Design the rear half of a split outer ring for a robot joint's output bearing. Measure rearward from its front face.

- 52 crossed rollers, 5 mm in diameter, run on an 84 mm circle centred at 8 mm. Neighbouring rollers lean 45° opposite ways.
- The front half seats on the front face. Its 94.98 mm spigot reaches 7.7 mm inside, and twelve M4 screws on a 102 mm circle, from 15° at 30° steps, hold it.
- The turning inner ring is 83 mm across beside the rollers.
- A gear brim, 110.98 mm across, seats behind at 22.5 mm. Both enter a 111 mm housing bore, which starts at 20 mm.
- Twelve M4 screws on the same circle, from 0°, pass through to the housing. Two 4 mm dowels at 15° and 195° stand 4.5 mm out of the brim.
- Grease must not escape at the brim.
- Load: 2,000 N across the axis, 24 mm ahead of the rollers.
- Yearly need: 800.

Rolling contact decides the material: 100Cr6, turned and drilled soft, then hardened. Hardening moves a ring of this size by more than its 0.02 mm fits, so the raceway, the front bore, the outside and both end faces are ground after it. Nickel protects the exposed outside.

The raceway is one 45° flank. It stops 0.3 mm short of the rollers' middle plane, and with the other half this leaves a groove for grease. Behind it an 85 mm bore clears the inner ring by 1 mm a side.

The 95 mm front bore takes the other half's spigot with 0.02 mm of play, so the two flanks share an axis. Its foot has a 0.5 mm radius, because a sharp corner could crack in hardening. The outside is 110.98 mm and centres the ring in the housing.

Twelve M4 threads from the front alternate with twelve 4.5 mm through holes. The dowel holes are 4.1 mm: they clock the ring without fighting its pilot. A rear groove, 1.15 mm deep, squeezes a 1.5 mm O-ring by 23%.

The model, in build123d:

```python
"""Nose ring. Rear half of the outer ring. It pilots in the housing and clamps the gear's brim.

The solid's front face is z = 0. Stations (..._AT) count from the front face of the other half, RING_L ahead of it.
"""

import math
from dataclasses import dataclass
from build123d import *

REGISTER = 0.02  # play of the ring in the housing's bore, taken off the ring
CLOCKING = 0.1  # play round a dowel that only clocks a piece, which its spigot centres
EDGE, LEAD = 0.3, 0.5  # broken edge, lead-in chamfer
PITCH = {2: 0.4, 2.5: 0.45, 3: 0.5, 4: 0.7, 6: 1.0}
CLEAR = {2: 2.4, 2.5: 2.9, 3: 3.4, 4: 4.5, 6: 6.6}
DRILL_POINT = 140
RING_L = 8
BODY_D = 111  # the housing's bore


def spaced(count, first=0):
    """Angles evenly spaced round the axis."""
    return [first + 360 * k / count for k in range(count)]


RING_PCD, SILVER_ANGLES, BLACK_ANGLES = 102, spaced(12), spaced(12, 15)
BRIM_PIN_ANGLES = spaced(2, 15)
RACE_D, RACE_AT, RACE_GAP = 84, 16, 1
ROLLER_D = 5
ROLLER_PRELOAD = 0.004  # the ground raceways are gauged, and the rollers taken from the 0.002 class that gives this
VEE = (ROLLER_D - ROLLER_PRELOAD) / math.sqrt(2)  # from the roller's centre to a corner of the raceway
SPLIT = 0.3  # each outer half stops this short of the corner, which leaves a grease groove
QUENCH_R = 0.5  # radius at the foot of a hardened bore
SPIGOT_D = 95
BRIM_AT = 30.5
ORING_D, ORING_CORD, ORING_GROOVE_W, ORING_GROOVE_DEPTH = 90, 1.5, 2.1, 1.15  # at the brim, squeezed 23%


def polar(radius, angle):
    return radius * math.cos(math.radians(angle)), radius * math.sin(math.radians(angle))


def outline(corners):
    """The (radius, z) points of a half section given as (diameter, z) or (diameter, z, chamfer) corners."""
    points = [(c[0] / 2, c[1]) for c in corners]
    out = []
    for k, (corner, p) in enumerate(zip(corners, points)):
        if len(corner) == 2:
            out.append(p)
            continue
        for q in (points[k - 1], points[(k + 1) % len(points)]):
            share = corner[2] / math.dist(p, q)
            out.append((p[0] + (q[0] - p[0]) * share, p[1] + (q[1] - p[1]) * share))
    return out


def from_front(corners):
    """A half section given in stations, moved so that its front end is z = 0."""
    front = min(c[1] for c in corners)
    return [(c[0], c[1] - front, *c[2:]) for c in corners]


def half_section(corners):
    return Plane.XZ * Face(Wire.make_polygon(outline(corners)))


def rim(part, d, z):
    """The circular edge of that diameter at that height."""
    return [e for e in part.edges().filter_by(GeomType.CIRCLE) if abs(e.radius - d / 2) < 0.01 and abs(e.arc_center.Z - z) < 0.01]


def annulus(bore, outside, z=0):
    with BuildSketch(Plane.XY.offset(z)) as ring:
        Circle(outside / 2)
        Circle(bore / 2, mode=Mode.SUBTRACT)
    return ring.sketch


@dataclass
class Holes:
    """Like holes on a pitch circle, from the face at z. way: +1 drilled rearward, -1 forward."""

    kind: str  # drill, tap or ream
    d: float
    circle: float
    angles: list
    z: float
    way: int
    depth: float
    through: bool = False
    mouth: float = 0  # diameter of the 90 degree chamfer or countersink
    counterbore: tuple = ()  # diameter, depth
    far_mouth: float = 0  # diameter of the chamfer where a through hole comes out

    @property
    def spots(self):
        return [polar(self.circle / 2, a) for a in self.angles]

    @property
    def drill_d(self):
        return {"drill": self.d, "tap": self.d - PITCH.get(self.d, 0), "ream": self.d - 0.2}[self.kind]

    @property
    def drill_depth(self):
        """Full-diameter depth of a blind hole's drill: room for the tap's or reamer's lead."""
        return self.depth + {"drill": 0, "tap": 1.6 * PITCH.get(self.d, 0), "ream": 0.8}[self.kind]

    @property
    def point(self):
        return self.drill_d / 2 / math.tan(math.radians(DRILL_POINT / 2))

    def cutters(self):
        side = [(self.d, 0)]
        if self.mouth:
            side = [(self.mouth, 0), (self.d, (self.mouth - self.d) / 2)]
        if self.counterbore:
            side = [(self.counterbore[0], 0), self.counterbore, (self.d, self.counterbore[1])]
        foot = [(self.d, self.depth)]
        if self.far_mouth:
            foot = [(self.d, self.depth - (self.far_mouth - self.d) / 2), (self.far_mouth, self.depth)]
        end = [(0, self.depth)] if self.through else [(self.drill_d, self.depth), (self.drill_d, self.drill_depth), (0, self.drill_depth + self.point)]
        corners = [(d, self.z + self.way * s) for d, s in [(0, 0), *side, *foot, *end]]
        cutter = Solid.revolve(half_section(corners), 360, Axis.Z)
        return [Pos(spot) * cutter for spot in self.spots]


def tapped(size, circle, angles, z, way, depth, through=False):
    return Holes("tap", size, circle, angles, z, way, depth, through, mouth=size + (0.6 if size > 3 else 0.2))


def clearance(size, circle, angles, z, way, depth, **mouth):
    return Holes("drill", CLEAR[size], circle, angles, z, way, depth, True, **mouth)


def clocking(d, circle, angles, z, way, depth, through=True, play=CLOCKING):
    return Holes("drill", d + play, circle, angles, z, way, depth, through, mouth=d + play + 2 * EDGE)


def cutters(patterns):
    return [cutter for holes in patterns for cutter in holes.cutters()]


LAND_D = RACE_D + RACE_GAP
SPLIT_D = RACE_D + 2 * (VEE - SPLIT)
FLANK_L = VEE - RACE_GAP / 2
NOSE_L = BRIM_AT - RING_L
ORING_PCD = ORING_D + ORING_CORD
NOSE_RING = from_front([
    (SPIGOT_D, RING_L, LEAD), (BODY_D - REGISTER, RING_L, EDGE), (BODY_D - REGISTER, BRIM_AT, EDGE), (LAND_D, BRIM_AT, EDGE),
    (LAND_D, RACE_AT + FLANK_L), (SPLIT_D, RACE_AT + SPLIT), (SPIGOT_D, RACE_AT + SPLIT)])
NOSE_RING_HOLES = [
    tapped(4, RING_PCD, BLACK_ANGLES, 0, 1, 7.2),
    clearance(4, RING_PCD, SILVER_ANGLES, NOSE_L, -1, NOSE_L),
    clocking(4, RING_PCD, BRIM_PIN_ANGLES, NOSE_L, -1, 5.5, through=False)]

with BuildPart() as part:
    revolve(half_section(NOSE_RING), Axis.Z)
    fillet(rim(part, SPIGOT_D, RACE_AT + SPLIT - RING_L), QUENCH_R)
    extrude(annulus(ORING_PCD - ORING_GROOVE_W, ORING_PCD + ORING_GROOVE_W, NOSE_L), -ORING_GROOVE_DEPTH, mode=Mode.SUBTRACT)
    add(cutters(NOSE_RING_HOLES), mode=Mode.SUBTRACT)

result = part.part
```
